- Fixed half of a direct-drive camera joint, used for roll and for tilt; 120 a year.
- Datum: joint axis, z = 0 at the seam with the turning half, which lies toward +z; mm.
- Turning half: skirt 37.4 across, reaches in to z = −8.5; a single stop tab on it goes on to z = −10.6 and meets the stop pins.
- Motor stator: bore 18, from z = −8.5 to −0.5.
- Two flanged bearings, 15 outside, flange seats at z = 0 and −14.
- Stop pins: 2 across, at radius 17.8, ±60° from x.
- Circuit board: 35.6 across, seated at z = −24.5; M2 screws at radius 15.8, at 30°, 150° and 270°. The motor's 5 mm plug must reach it.
- Rear cover: spigot 35.9 across, reaches in to z = −25.5 and clamps the board; the same M2 screws hold both.
- Supporting arm: its foot bears at z = −13, M2.5 screws at (±6.5, 26). Cables enter along y at z = −18, with their plugs on, in a soft sleeve 7 across.
- Loads: 0.64 kg hanging, 0.12 N·m at peak, 3.3 W of heat at the rated 0.06 N·m.
- Used outdoors.

Stator, bearings and rotor must share one axis, and the motor's heat has to get out. One block of 6061 does both, milled in three set-ups.

A central boss, 17.95 mm outside, carries the stator. Both bearings sit in a single through bore of 14.99 mm, so they line up by themselves. The fit is light, because their rings are thin, and retaining compound secures them.

The motor room is 37.9 mm across. It leaves 0.25 mm round the turning skirt, a narrow gap that keeps out most rain without friction. A 3 mm bulkhead separates it from the board's room, holds the stop pins and has a 5.5 mm hole for the motor's plug.

The body is 40 mm across and 27 long. A lug 10 mm thick reaches out to 32 mm for the arm's screws, and a 7 mm hole through it brings the cables to the board.

CAD program (FreeCAD, mm):

```python
"""Joint housing. Roll and tilt: a lug takes the foot of the arm before, and its cable."""

import math
import FreeCAD as App
import Part
from FreeCAD import Vector

SMALL_PIN_D = 2
SMALL_PIN_L = 6
SMALL_PIN_SEAT = SMALL_PIN_D + 0.03
JOINT_D = 40
HOUSING_L = 27
JOINT_LEAD = 0.3
MOTOR_ROOM, BULKHEAD, BOARD_ROOM, BOARD_SEAT = 37.9, (-14, -11), 36, -24.5
BOSS_D, BOSS_COLLAR, STACK = 17.95, 20, (-8.5, -0.5)
BEARING_D = 15
LOBE_R, LOBE_CIRCLE, LOBE_ANGLES, LOBE_THREAD = 3.2, 15.8, (30, 150, 270), 5.5
PHASE_HOLE, PHASE_HOLE_AT = 5.5, (14.5, 0)  # passes the motor's plug
STOP_CIRCLE = 17.8
STOP_TOP = STACK[0] - 0.2
JOINT_STOPS = [-60, 60]
BEARING_SEAT = BEARING_D - 0.01  # a light press with retaining compound: the thin ring bears no more
LUG_Z, LUG_R, LUG_SCREWS = (-23, -13), 32, [(-6.5, 26), (6.5, 26)]
LUG_HOLE = 7
BAR_W = 20


def ring_of(radius, angles):
    return [(radius * math.cos(math.radians(a)), radius * math.sin(math.radians(a))) for a in angles]


LOBES = ring_of(LOBE_CIRCLE, LOBE_ANGLES)


def post(d, z0, z1, spots=((0, 0),)):
    return [Part.makeCylinder(d / 2, abs(z1 - z0), Vector(x, y, min(z0, z1))) for x, y in spots]


def toward(start, end, length):
    """The point at a length from start, on the way to end."""
    return start + (end - start).normalize() * length


def fillet_arc(start, centre, end):
    middle = toward(centre, (start + end) * 0.5, (start - centre).Length)
    return Part.Arc(start, middle, end).toShape()


def lobed_room(d, z):
    """A round room in plan, with a lobe at each screw."""
    r, fillet = d / 2, 2.2
    to_centre, to_lobe = r - fillet, LOBE_R + fillet
    turn = math.degrees(math.acos((to_centre**2 + LOBE_CIRCLE**2 - to_lobe**2) / (2 * to_centre * LOBE_CIRCLE)))

    def at(radius, angle):
        return Vector(*ring_of(radius, [angle])[0], z)

    edges = []
    for a in LOBE_ANGLES:
        lobe = at(LOBE_CIRCLE, a)
        c1, c2 = at(to_centre, a - turn), at(to_centre, a + turn)
        p1, p2 = toward(lobe, c1, LOBE_R), toward(lobe, c2, LOBE_R)
        edges += [
            fillet_arc(at(r, a - turn), c1, p1),
            Part.Arc(p1, at(LOBE_CIRCLE - LOBE_R, a), p2).toShape(),
            fillet_arc(p2, c2, at(r, a + turn)),
            Part.Arc(at(r, a + turn), at(r, a + 60), at(r, a + 120 - turn)).toShape(),
        ]
    return Part.Face(Part.Wire(edges))


def board_room():
    return lobed_room(BOARD_ROOM - 1, BOARD_SEAT)


def lug_plan():
    r, x, z, fillet = JOINT_D / 2, BAR_W / 2, LUG_Z[0], 6.5
    y = math.sqrt((r + fillet) ** 2 - (x + fillet) ** 2)
    axis = Vector(0, 0, z)
    right, left = Vector(x + fillet, y, z), Vector(-x - fillet, y, z)
    ring_right, ring_left = toward(axis, right, r), toward(axis, left, r)
    bar_right, bar_left = Vector(x, y, z), Vector(-x, y, z)
    end_right, end_left = Vector(x, LUG_R, z), Vector(-x, LUG_R, z)
    return Part.Face(Part.Wire([
        fillet_arc(ring_right, right, bar_right),
        Part.LineSegment(bar_right, end_right).toShape(),
        Part.LineSegment(end_right, end_left).toShape(),
        Part.LineSegment(end_left, bar_left).toShape(),
        fillet_arc(bar_left, left, ring_left),
        Part.Arc(ring_left, Vector(0, -r, z), ring_right).toShape(),
    ]))


def joint_housing(stops):
    # Motor room in front, bearing boss in the middle, board room behind
    housing = post(JOINT_D, -HOUSING_L, 0)[0]
    housing = housing.cut(post(MOTOR_ROOM, BULKHEAD[1], 0))
    housing = housing.fuse(post(BOSS_COLLAR, BULKHEAD[1], STACK[0])).removeSplitter()
    housing = housing.fuse(post(BOSS_D, BULKHEAD[1], 0)).removeSplitter()
    housing = housing.cut(post(BOARD_ROOM, -HOUSING_L, BOARD_SEAT))
    housing = housing.cut(board_room().extrude(Vector(0, 0, BULKHEAD[0] - BOARD_SEAT)))
    housing = housing.cut(post(BEARING_SEAT, BULKHEAD[0], 0)).removeSplitter()

    def has_lead(edge):
        if not isinstance(edge.Curve, Part.Circle):
            return False
        z = edge.CenterOfMass.z
        at_end = abs(z) < 1e-3 or abs(z + HOUSING_L) < 1e-3
        at_seat = abs(z - BULKHEAD[0]) < 1e-3 and abs(edge.Curve.Radius - BEARING_SEAT / 2) < 1e-3
        return at_end or at_seat

    housing = housing.makeChamfer(JOINT_LEAD, [e for e in housing.Edges if has_lead(e)])
    housing = housing.cut(post(SMALL_PIN_SEAT, STOP_TOP - SMALL_PIN_L, BULKHEAD[1], ring_of(STOP_CIRCLE, stops)))
    housing = housing.cut(post(SMALL_PIN_D - 0.2, STOP_TOP - SMALL_PIN_L - 1, BULKHEAD[1], ring_of(STOP_CIRCLE, stops)))
    housing = housing.cut(post(PHASE_HOLE, *BULKHEAD, [PHASE_HOLE_AT]))
    housing = housing.cut(post(2, BOARD_SEAT, BOARD_SEAT + LOBE_THREAD, LOBES))
    housing = housing.cut(post(1.6, BOARD_SEAT, BOARD_SEAT + LOBE_THREAD + 2, LOBES))
    return housing


lug = lug_plan().extrude(Vector(0, 0, LUG_Z[1] - LUG_Z[0]))
lug = lug.cut(post(JOINT_D - 1, *LUG_Z))

housing = joint_housing(JOINT_STOPS).fuse(lug).removeSplitter()
housing = housing.cut(post(2.5, *LUG_Z, LUG_SCREWS))
housing = housing.cut(Part.makeCylinder(LUG_HOLE / 2, LUG_R - BOARD_ROOM / 2 + 2, Vector(0, LUG_R, sum(LUG_Z) / 2), Vector(0, -1, 0)))

result = housing.removeSplitter()
Part.show(result)
```
